- Joins two telescoping tubes of a sign stand, guides the inner one and carries its clamp. Datum: top end of the outer tube, on the axis.
- Outer tube: 12 mm outside, 10.6 inside, knurled from 3 to 11 mm below its top; must not come off.
- Inner tube: 9.4 mm, slides and turns. A sleeve on it, 10.3 mm across, must stop at the datum under a 100 N pull.
- A clip on the inner tube, 12 mm across, must stop 15 mm above the datum.
- Clamp lever: 5 mm wide, on a 3 × 10 mm headed pin, knurled to 3.25 mm for 2 mm under its head, 12 mm from the axis and 7.5 above the datum. Shut, its heel needs a stop 8.2 mm from the axis. Opened by 105°, its back, 3.9 mm from the pin's centre, needs another. Finger load: 50 N, 26 mm from the pin.
- Pad between lever and inner tube: 5.2 wide, 8.4 high, centred 7.75 above the datum.
- 50,000 a year.

Acetal slides well on the drawn aluminium tube, and injection moulding forms the guide, stops and lever mount together.

The upper bore is 9.7 mm and 15 long, with 0.3 mm of play for the inner tube. Below it a seat of 11.9 mm, 21 deep, presses on the outer tube up to a shoulder. The same shoulder stops the 10.3 mm sleeve: 100 N on a ring of about 9 mm² is 11 MPa.

A side lug has a 5.3 mm slot, which leaves two ears for the pin. The blind hole, 2.95 mm, holds the pin tight.

A window of 5.3 × 8.5 mm opens from slot to bore. Its edges keep the pad from moving with the tube. The slot's floor lies 8.2 mm from the axis and stops the heel. A bridge on top joins the ears and stops the open lever on a narrow edge. That stop at 50 N, and the press on the outer tube at 100 N, are to be tested.

The part in CadQuery (millimetres):

```python
"""Lock body. Origin on the axis at its top, 15 mm above the top end of the outer tube; Z points up."""

import math

import cadquery as cq

DRAFT = 1
EDGE_R = 0.7  # rounded outer edges
LEAD = 0.5  # lead-in at the mouth of a seat
OUTER_D = 12
INNER_D = 9.4
GUIDE_PLAY = 0.3  # on the diameter, in the lock body and in the outer tube
LOCK_D, LOCK_H = 16, 36
GUIDE_L, LOCK_GRIP = 15, 0.1
LUG_REACH, LUG_R, LUG_H = 17.5, 7.5, 14
LUG_TOE, LUG_SWEEP = 16, 122
LUG_W, SLOT_W, SLOT_FLOOR = 11, 5.3, 8.2
BRIDGE_T, WINDOW_H = 3, 8.5
PIVOT_X, PIVOT_Z = 12, -7.5
PIN_HOLE, PIN_DEPTH = 2.95, 10.1  # blind in the front ear
LEVER_SWING = 105
BACK_X = 3.9
WINDOW_Z = -BRIDGE_T - WINDOW_H / 2


def nose(sweep):
    """Point on the nose of the lug, sweep degrees on from its top."""
    a = math.radians(90 - sweep)
    return (LUG_REACH - LUG_R + LUG_R * math.cos(a), -LUG_R + LUG_R * math.sin(a))


seat_d = OUTER_D - LOCK_GRIP
lug = (
    cq.Workplane("XZ")
    .moveTo(0, 0)
    .lineTo(LUG_REACH - LUG_R, 0)
    .threePointArc(nose(LUG_SWEEP / 2), nose(LUG_SWEEP))
    .lineTo(LUG_TOE, -LUG_H)
    .lineTo(0, -LUG_H)
    .close()
    .extrude(LUG_W / 2, both=True, taper=DRAFT)
    .faces("|Y")
    .edges()
    .fillet(EDGE_R)
)
sleeve = (
    cq.Workplane("XY")
    .circle(LOCK_D / 2)
    .extrude(-LOCK_H)
    .edges("%CIRCLE")
    .fillet(EDGE_R)
)

# guide for the inner tube above, seat for the outer tube below
lock = (
    lug.union(sleeve)
    .copyWorkplane(cq.Workplane("XY"))
    .hole(INNER_D + GUIDE_PLAY)
    .copyWorkplane(cq.Workplane("YX", origin=(0, 0, -LOCK_H)))
    .cskHole(seat_d, seat_d + 2 * LEAD, 60, depth=LOCK_H - GUIDE_L)
)

# slot for the lever, stop face on the bridge, window for the pad
slot = cq.Workplane("XY", origin=(SLOT_FLOOR, 0, -BRIDGE_T - LUG_H)).box(
    LUG_REACH, SLOT_W, LUG_H, centered=(False, True, False)
)
stop = (
    cq.Workplane("XY", origin=(0, 0, -LUG_H))
    .box(BACK_X, SLOT_W, LUG_H, centered=(False, True, False))
    .rotate((0, 0, 0), (0, 1, 0), -LEVER_SWING)
    .translate((PIVOT_X, 0, PIVOT_Z))
)
window = cq.Workplane("XY", origin=(0, 0, WINDOW_Z)).box(
    LUG_REACH, SLOT_W, WINDOW_H, centered=(False, True, True)
)
lock = lock.cut(slot).cut(stop).cut(window)

result = lock.copyWorkplane(
    cq.Workplane("ZX", origin=(PIVOT_X, LUG_W / 2, PIVOT_Z))
).cskHole(PIN_HOLE, PIN_HOLE + LEAD, 60, depth=PIN_DEPTH)
```
